- Joins a press-on tyre to the driven hub of a heavy, slow carrier.
- Datum: the hub's end face, outward positive.
- Hub: pilot 189.85 mm across, from -90 to 0; eight M16 threads on a 146 mm circle.
- Tyre: a steel band 200 mm wide with a 289.8 mm bore, from -155 to +45. It is pressed on, and grips by friction alone.
- Cap: pressed into the wheel's middle from outside, to keep water and dirt from the hub's bearings. Its spigot is 76.1 mm across and 12 mm long, its head 88 mm across and 14 mm high.
- A fixed gear cover lies at -161 and inward. The body's outer face lies 5 mm outside the tyre, so nothing may stand out beyond it.
- Load: 84 kN, in the middle of the tyre's width; 2,800 N m peak torque.
- Wet, dirty floors.
- 160 a year.

The tyre's middle lies at -55 mm, within the hub's pilot, so the load passes straight through and hardly bends the web. The body is turned from S355 bar: every working face is round, and 160 a year don't call for a casting pattern.

The seat is ground to 290.1 mm. With the band's 289.8 mm bore that gives 0.3 mm of interference. The bore is 190 mm, 0.15 over the pilot, because the pressed-on band squeezes it.

A 25 mm web takes eight 17.5 mm holes. The M16 screws drive by friction: at about 110 kN each and 0.15 they hold 130 kN, against 2,800 / 0.073 = 38 kN. A recess 236 mm across and 20 mm deep sinks their 16 mm heads below the outer face. On the inner side, a relief 240 mm across and 65 mm deep takes off 8.6 kg and leaves 25 mm of rim. A 76 mm hole in the middle takes the cap's spigot with 0.1 mm of interference; the cap's head ends 6 mm below the outer face.

CAD program (build123d, mm):

```python
"""Wheel centre. z points outward, and the hub's end face, the brief's datum, lies at z = 265 (HUB_END).
RIM_D is the nominal bore of the tyre's band; the band is sold 0.2 under it, which adds to this seat's fit"""

import math
from build123d import *

TIGHT = 0.1
TYRE_W = 200
RIM_D = 290
TRACK = 800
ROCKER_L = 380
HUB_D = 190
HUB_END = 265
TYRE_Z = (TRACK - TYRE_W - ROCKER_L) / 2
WHEEL_WEB, WHEEL_RECESS, WHEEL_RELIEF, WHEEL_HOLE = 25, 236, (240, 65), 76
METRIC = {3: (0.5, 3.4, 5.5, 2.5), 4: (0.7, 4.5, 7, 3), 5: (0.8, 5.5, 8.5, 4), 6: (1, 6.6, 10, 5), 8: (1.25, 9, 13, 6),
          10: (1.5, 11, 16, 8), 12: (1.75, 13.5, 18, 10), 16: (2, 17.5, 24, 14)}
DOWN = (Align.CENTER, Align.CENTER, Align.MAX)


def polar(radius, angle):
    return radius * math.cos(math.radians(angle)), radius * math.sin(math.radians(angle))


def bolt_circle(diameter, count, start=0):
    return [polar(diameter / 2, start + 360 * k / count) for k in range(count)]


WHEEL_SCREWS = bolt_circle(146, 8)


def level(z, up=True):
    """A plane at height z that looks up, or down with y reversed."""
    return Plane((0, 0, z), (1, 0, 0), (0, 0, 1 if up else -1))


def section(*corners):
    """Half section of a turned piece from corners (diameter, z) or (diameter, z, chamfer)."""
    spots, points = [Vector(c[0] / 2, c[1]) for c in corners], []
    for k, corner in enumerate(corners):
        here, beside = spots[k], (spots[k - 1], spots[(k + 1) % len(spots)])
        points += [here + (other - here).normalized() * corner[2] for other in beside] if len(corner) > 2 else [here]
    return Plane.XZ * Face(Wire.make_polygon(points))


def holes(plane, points, diameter, depth, mouth=0):
    """Holes from a face inward; mouth is the diameter of a 90 degree countersink or lead-in."""
    with Locations(plane), Locations(*points):
        Cylinder(diameter / 2, depth, align=DOWN, mode=Mode.SUBTRACT)
        if mouth:
            Cone(diameter / 2, mouth / 2, (mouth - diameter) / 2, align=DOWN, mode=Mode.SUBTRACT)


WEB_FACE = HUB_END + WHEEL_WEB

relief, deep = WHEEL_RELIEF
face = TYRE_Z + TYRE_W
with BuildPart() as wheel:
    revolve(section((relief, TYRE_Z, 1), (RIM_D + TIGHT, TYRE_Z, 2), (RIM_D + TIGHT, face, 1), (WHEEL_RECESS, face, 4), (WHEEL_RECESS, WEB_FACE),
                    (WHEEL_HOLE, WEB_FACE, 1), (WHEEL_HOLE, HUB_END), (HUB_D, HUB_END), (HUB_D, TYRE_Z + deep, 2), (relief, TYRE_Z + deep)), Axis.Z)
    holes(level(WEB_FACE), WHEEL_SCREWS, METRIC[16][1], WHEEL_WEB)

result = wheel.part
```
